A lifter's arms slide in and out of the frame, and this is the sliding member inside. X runs along the arm from the frame's centre, with the arm fully in.

The socket is a welded tube with a 54 mm square bore, ending in a guide at 542 to 562 mm with a 51 mm square window. A 12 mm pin crosses the socket sideways at 355 mm and must hold the arm fully in, 60 mm out and 120 mm out. An M6 screw enters through the back wall at 380 mm; it should only catch an unpinned arm and never carry the pane. The arm's steel end plate sits on its end at 565 mm.

The pad, at 900 mm, pulls with up to 1.23 kN square to the pin, at any setting, or twice that if only two of the four pads carry. Outdoors; 1,200 a year.

With the arm out, the pad pulls at 1,020 mm and the spigot bears on the guide and the pin, about 197 mm apart. The pin then takes 1.23 kN x 468 / 197 = 2.9 kN, or 40 MPa on two 3 mm walls. Bending at the guide is about 75 MPa in a 50 x 3 mm square tube, and twice that on two pads, so sawn S355 section does.

At 50 mm it has 0.5 mm a side in the guide and 2 mm in the rough bore, where a seam can't jam it. It is 350 mm long, so that 20 mm of tail remains behind the pin at full reach.

Three 12.5 mm cross holes, 60 mm apart, give the settings. The back wall has a slot of 129 x 13 mm for the screw. That leaves 1.5 mm beyond the screw at both end settings and 3.5 mm at each side, so the pins carry the load.

The part in CadQuery (millimetres):

```python
"""Spigot."""

import cadquery as cq

ARM_GAP = 3  # room at the socket's mouth for the spigot's weld
MOUTH_END = 562
SPIGOT, SPIGOT_WALL, SPIGOT_R, SPIGOT_START, SPIGOT_END = 50, 3, 6, 215, MOUTH_END + ARM_GAP
ARM_PIN_AT, ARM_STEP, ARM_SETTINGS = 355, 60, 3
ARM_STROKE = (ARM_SETTINGS - 1) * ARM_STEP
STOP_AT = 380
STOP_D = 6
STOP_SLOT_W, STOP_SLOT_R, STOP_OVERRUN = 13, 3.5, 1.5  # the slot clears the screw all round at every setting, so no load reaches it
STOP_SLOT_L = ARM_STROKE + STOP_D + 2 * STOP_OVERRUN
PIN_HOLE = 12.5


def box_section(w, h, wall, r, x, length):
    """A hollow section across X."""
    plane = cq.Workplane("YZ", origin=(x, 0, 0))
    bore = plane.rect(w - 2 * wall, h - 2 * wall).extrude(length).edges("|X").fillet(r - wall)
    return plane.rect(w, h).extrude(length).edges("|X").fillet(r).cut(bore)


pin_holes = (
    cq.Workplane("XZ")
    .pushPoints([(ARM_PIN_AT - k * ARM_STEP, 0) for k in range(ARM_SETTINGS)])
    .circle(PIN_HOLE / 2)
    .extrude(SPIGOT, both=True)
)

stop_slot = (
    cq.Workplane("XY")
    .center(STOP_AT - ARM_STROKE / 2, 0)
    .rect(STOP_SLOT_L, STOP_SLOT_W)
    .extrude(-SPIGOT)
    .edges("|Z")
    .fillet(STOP_SLOT_R)
)

spigot = (
    box_section(SPIGOT, SPIGOT, SPIGOT_WALL, SPIGOT_R, SPIGOT_START, SPIGOT_END - SPIGOT_START)
    .cut(pin_holes)
    .cut(stop_slot)
)

result = spigot
```
